Design the crank wheel of a corn sheller, which also serves as its belt pulley; 4,000 a year. Depths run forward from the rear face of its hub.

The hub sits on a 15 mm shaft with a 5 mm key standing 2 mm proud, between a 21 mm shim at 0 and an M14 nut at 18.5 mm. A 46 mm bearing boss starts 1.5 mm behind the hub.

The handle's pin stands 102 mm from the axis. It has a 12 mm shoulder, then an 8 mm square neck 9 mm long and an M8 tail, 26 mm from shoulder to end, for a 1.6 mm washer and an 8 mm nut. The hand pushes with 50 N.

For motor drive, a 1,450 rpm motor with a 50 mm datum pulley and an A-section V-belt (ISO 4183) must turn the wheel at 330 rpm at most. The wheel must stay under 300 mm across. It works in damp barns.

The belt sets the diameter: 1,450 × 50 / 330 asks for at least 220 mm at the datum. I choose 254 mm outside, about 248 mm at the datum, for 292 rpm. ISO 4183 starts A-section pulleys at 75 mm, so the belt will tire early on the motor's 50 mm. A 950 rpm motor with a 75 mm pulley would spare it, and turn the wheel at 287 rpm.

Grey iron, sand cast, suits a spoked wheel in this number. The rim is cast solid, and its groove, 13 mm wide, 11.5 mm deep and 38°, is turned in one chucking with the bore, so that the belt runs true. In a 20 mm rim this leaves flanks of only about 3 mm, the wheel's thinnest place.

Three S-shaped spokes, 21 by 11 mm, can give a little as rim and hub cool at different rates. One of them carries a 19 mm boss, faced on both sides to 13 mm. That is longer than the pin's neck, and leaves room on its tail for washer and nut. An 8.2 mm broached square keeps the pin from turning. Before a motor drives the wheel, the handle must come off, or it whirls round at 292 rpm, and a fixed guard must cover belt and spokes. Powder coat protects the iron.

The part in CadQuery (millimetres):

```python
"""Flywheel. y runs back from the front of the rim; the brief's depths start at the hub's rear face, y = 17.5, and run toward -y."""

from math import cos, hypot, radians, tan

import cadquery as cq

DRAFT = 2
WHEEL_R, RIM_R, RIM_W, RIM_FLAT, RIM_EDGE = 127, 111, 20, 3, 0.5
GROOVE_W, GROOVE_DEPTH, GROOVE_ANGLE = 13, 11.5, 38  # ISO 4183 groove for an A-section V-belt
SPOKES, SPOKE_W, SPOKE_T, SPOKE_EDGE = 3, 21, 11, 5
SPOKE_LINE, SPOKE_BEND, SPOKE_ROOT = [(0, 0), (43, -18), (76, 1), (122, 0)], 36, 10
HUB_D, HUB_Y = 30, (-1, 17.5)
CRANK_R = 102
SPOKE_Y = ((RIM_W - SPOKE_T) / 2, (RIM_W + SPOKE_T) / 2)
CRANK_BOSS_D, CRANK_Y = 19, (SPOKE_Y[0] - 1, SPOKE_Y[1] + 1)  # faced seats for the grip pin and its washer
PIN_HOLE = 8.2
SHAFT_D = 15
SHAFT_END = -21
KEY_W = 5
KEY_SEAT = 3
TOOTH_TIP = 101.5


def at_y(y):
    """An upright plane whose normal points to the front."""
    return cq.Workplane("XZ", origin=(0, y, 0))


def turned(*outline):
    """A solid about the shaft, from an outline of (radius, y)."""
    return cq.Workplane("XY").polyline(outline).close().revolve(360, (0, 0, 0), (0, 1, 0))


def keyway_depth(bore):
    return bore / 2 + KEY_W - KEY_SEAT + 0.3


def keyed_bore(bore):
    """A hub's bore with its keyway toward +z."""
    length, depth = TOOTH_TIP - SHAFT_END, keyway_depth(bore)
    keyway = at_y(TOOTH_TIP).center(0, depth / 2).rect(KEY_W, depth).extrude(length)
    return at_y(TOOTH_TIP).circle(bore / 2).extrude(length).union(keyway)


def spoke_bar():
    """One spoke, a bar of even width along the rounded spoke line."""
    points = [cq.Vector(*point) for point in SPOKE_LINE]
    ways = [(b - a).normalized() for a, b in zip(points, points[1:])]

    # Points of the centre line with its direction there: ends, and start, middle and end of each bend
    line = [(points[0], ways[0])]
    for corner, before, after in zip(points[1:], ways, ways[1:]):
        half = before.getAngle(after) / 2
        setback = SPOKE_BEND * tan(half)
        inset = SPOKE_BEND * (1 / cos(half) - 1)
        line += [
            (corner - before * setback, before),
            (corner + (after - before).normalized() * inset, before + after),
            (corner + after * setback, after),
        ]
    line.append((points[-1], ways[-1]))

    def side(distance):
        shifted = [p + cq.Vector(-d.y, d.x).normalized() * distance for p, d in line]
        return [(p.x, p.y) for p in shifted]

    left, right = side(SPOKE_W / 2), side(-SPOKE_W / 2)
    outline = at_y(SPOKE_Y[1]).moveTo(*right[0])
    for s in (left, right[::-1]):
        outline = (
            outline.lineTo(*s[0])
            .lineTo(*s[1])
            .threePointArc(s[2], s[3])
            .lineTo(*s[4])
            .threePointArc(s[5], s[6])
            .lineTo(*s[7])
        )
    return outline.close().extrude(SPOKE_T)


def is_spoke_root(edge):
    """Whether an edge parallel to the shaft is a window's corner at the rim or at the hub."""
    center = edge.Center()
    r = hypot(center.x, center.z)
    return r < HUB_D / 2 or RIM_R - 1 < r < RIM_R + 1


def wheel_casting():
    """Spokes, rim and hub, before the groove and the holes are cut."""
    casting = at_y(SPOKE_Y[1]).circle(WHEEL_R - 1).circle(RIM_R).extrude(SPOKE_T)
    spoke = spoke_bar()
    for i in range(SPOKES):
        casting = casting.union(spoke.rotate((0, 0, 0), (0, 1, 0), i * 360 / SPOKES))
    casting = casting.edges("|Y").filter(is_spoke_root).fillet(SPOKE_ROOT)
    window_edges = [
        edge
        for face in casting.faces("|Y").vals()
        for wire in face.innerWires()
        for edge in wire.Edges()
    ]
    casting = casting.newObject(window_edges).fillet(SPOKE_EDGE)

    rim = (
        cq.Workplane("XY")
        .moveTo(RIM_R + 1.5, SPOKE_Y[0] + 2)
        .sagittaArc((WHEEL_R - RIM_FLAT, 0), -1.3)
        .lineTo(WHEEL_R, 0)
        .lineTo(WHEEL_R, RIM_W)
        .lineTo(WHEEL_R - RIM_FLAT, RIM_W)
        .sagittaArc((RIM_R + 1.5, SPOKE_Y[1] - 2), -1.3)
        .close()
        .revolve(360, (0, 0, 0), (0, 1, 0))
    )
    hub = turned(
        (0, HUB_Y[0]),
        (HUB_D / 2 - 1.5, HUB_Y[0]),
        (HUB_D / 2, RIM_W / 2),
        (HUB_D / 2 - 1.5, HUB_Y[1]),
        (0, HUB_Y[1]),
    )
    crank_boss = (
        at_y(RIM_W / 2)
        .center(CRANK_R, 0)
        .circle(CRANK_BOSS_D / 2)
        .extrude(RIM_W / 2 - CRANK_Y[0], both=True, taper=DRAFT)
    )
    return casting.union(rim).union(hub).union(crank_boss)


floor = GROOVE_W / 2 - GROOVE_DEPTH * tan(radians(GROOVE_ANGLE / 2))
mid, root = RIM_W / 2, WHEEL_R - GROOVE_DEPTH
groove = turned(
    (WHEEL_R, mid - GROOVE_W / 2),
    (WHEEL_R, mid + GROOVE_W / 2),
    (root, mid + floor),
    (root, mid - floor),
)
pin_hole = at_y(RIM_W).center(CRANK_R, 0).rect(PIN_HOLE, PIN_HOLE).extrude(RIM_W)

result = (
    wheel_casting()
    .cut(groove)
    .edges(cq.selectors.RadiusNthSelector(-1))
    .edges("<Y or >Y")
    .chamfer(RIM_EDGE)
    .cut(keyed_bore(SHAFT_D))
    .cut(pin_hole)
)
```
